This part holds 21 moulded cable fingers, one per 44.45 mm rack unit, on a server cabinet's upright. Datum: x forward from the upright's face, h up from each unit's middle.

- Upright: M6 holes at the middles of units 4 and 18, column ±2 mm sideways; 12 mm screw heads, driven past the fingers, 8 mm thick beside their groove.
- Fingers slide on from the front, with a 2.29 mm groove that soft ribs narrow to 2.04 mm. They stop at x = 42.1.
- Locating ribs: h = ±14.15 at x = 24.6.
- Hooks: 16 mm high, centred between units, from x = 23.5 forward.
- Latch, at h = −1: keel 2.6 mm wide from x = 14.6; barb 8 mm wide, x = 14.1 to 16.5, rising 0.9 mm from behind. Ribs 3.46 mm across at x = 40.4.
- 45° guards at x + |h| = 48.4.
- Loads: 35 N of cables; per finger, 50 N forward or 89 N crosswise at x = 42.
- Bonded through its screws.
- Length 933 mm at most; 20,000 yearly.

An angle does both jobs: a flange for the screws, and a leg whose free edge the fingers slide over. I stamp it from 2 mm DC01 coil, bend it once and powder coat it, masked at the slots for bonding. Coated, the leg is 2.14 mm thick, which fits the groove and presses its ribs.

Notches 16.3 mm high clear the hooks and leave teeth that measure 28.29 mm over the coat, touching the locating ribs. Their corners are cut 8 mm at 45° to stay inside the guards.

Each tooth has a T-slot, 1 mm below its middle. The 3.6 mm channel passes the keel, and the 11 × 3 mm cross lets the barb rise.

The crosswise 89 N acts 20 mm from the tooth's root, where 24.5 mm of width remains: 109 MPa. Sheet of 1.5 mm would see 193 MPa and could yield.

The 7 × 12 mm slots lie 19 mm from the heel, so a screw head just passes the fingers at the inner end. A 28 mm flange supports it at the outer end.

The part in CadQuery (millimetres):

```python
"""Rail: the origin lies on the heel of the angle, level with the middle of unit 11.

The leg runs to -x, which is the brief's forward, and the flange to -y; +z is up.
"""

import cadquery as cq

U = 44.45  # rack unit of a 19-inch cabinet rail, EIA-310
UNITS = 21
WINDOW_X = 4.5
WINDOW_L = 11.5
WINDOW_H = 17
HOOK_INSET = 0.5
BARB_X = 8.5
OFFSET = 1  # keel and barb lie off the finger's middle, so that a moulding fits one way up only
POST_X = WINDOW_X + WINDOW_L
HOOK_H = WINDOW_H - 2 * HOOK_INSET
RAIL_L, CORNER_R = 930, 2
SLOT_L, SLOT_W, SLOT_PITCH = 12, 7, 14 * U  # for M6 screws into the cabinet rail, ISO 273 coarse, whole units apart
SLOT_Y, FLANGE_W = 19, 28
SETBACK = 8  # from the flange's back to the mouldings' rear edge
SHEET, BEND_R, LEG_W, PUNCH_R, NOTCH_R = 2, 1, 42, 0.8, 1.5
TOOTH_CHAMFER = 8  # the teeth taper to stay inside the guards
CHANNEL, CATCH_L, CATCH_H, CATCH_PLAY = 3.6, 3, 11, 0.5  # T-slot in each tooth for keel and barb
GAP = 0.15
NOTCH_X = SETBACK + POST_X - HOOK_INSET - NOTCH_R
NOTCH_H = HOOK_H + 2 * GAP
CATCH_X = SETBACK + BARB_X + CATCH_PLAY - CATCH_L / 2

rail = (
    cq.Workplane("XY")
    .polyline([
        (0, 0),
        (-LEG_W, 0),
        (-LEG_W, -SHEET),
        (-SHEET, -SHEET),
        (-SHEET, -FLANGE_W),
        (0, -FLANGE_W),
    ])
    .close()
    .extrude(RAIL_L / 2, both=True)
    .edges(cq.selectors.NearestToPointSelector((0, 0, 0)))
    .fillet(BEND_R + SHEET)
    .edges(cq.selectors.NearestToPointSelector((-SHEET, -SHEET, 0)))
    .fillet(BEND_R)
)

# A notch for the hooks between each two units, which leaves a tooth behind each finger
notch = cq.Sketch().rect(2 * (LEG_W - NOTCH_X), NOTCH_H).vertices().fillet(NOTCH_R)
notches = (
    cq.Workplane("XZ")
    .center(-LEG_W, 0)
    .rarray(1, U, 1, UNITS + 1)
    .placeSketch(notch)
    .extrude(SHEET)
)
rail = rail.cut(notches).edges("|Y").edges("<X").chamfer(TOOTH_CHAMFER)

# A T-slot in each tooth, and the teeth's corners
catches = (
    cq.Workplane("XZ")
    .center(-CATCH_X, -OFFSET)
    .rarray(1, U, 1, UNITS)
    .slot2D(CATCH_H, CATCH_L, 90)
    .extrude(SHEET)
)
channels = (
    cq.Workplane("XZ")
    .center(-CATCH_X - LEG_W / 2, -OFFSET)
    .rarray(1, U, 1, UNITS)
    .rect(LEG_W, CHANNEL)
    .extrude(SHEET)
)
rail = (
    rail.cut(catches)
    .cut(channels)
    .edges("|Y")
    .filter(lambda e: e.Center().x < TOOTH_CHAMFER - LEG_W + GAP)
    .fillet(PUNCH_R)
)

# Mounting slots and the flange's corners
slots = (
    cq.Workplane("YZ")
    .center(-SLOT_Y, 0)
    .rarray(1, SLOT_PITCH, 1, 2)
    .slot2D(SLOT_L, SLOT_W)
    .extrude(-SHEET)
)
rail = rail.cut(slots).edges("|X").edges("<Y").fillet(CORNER_R)

result = rail
```
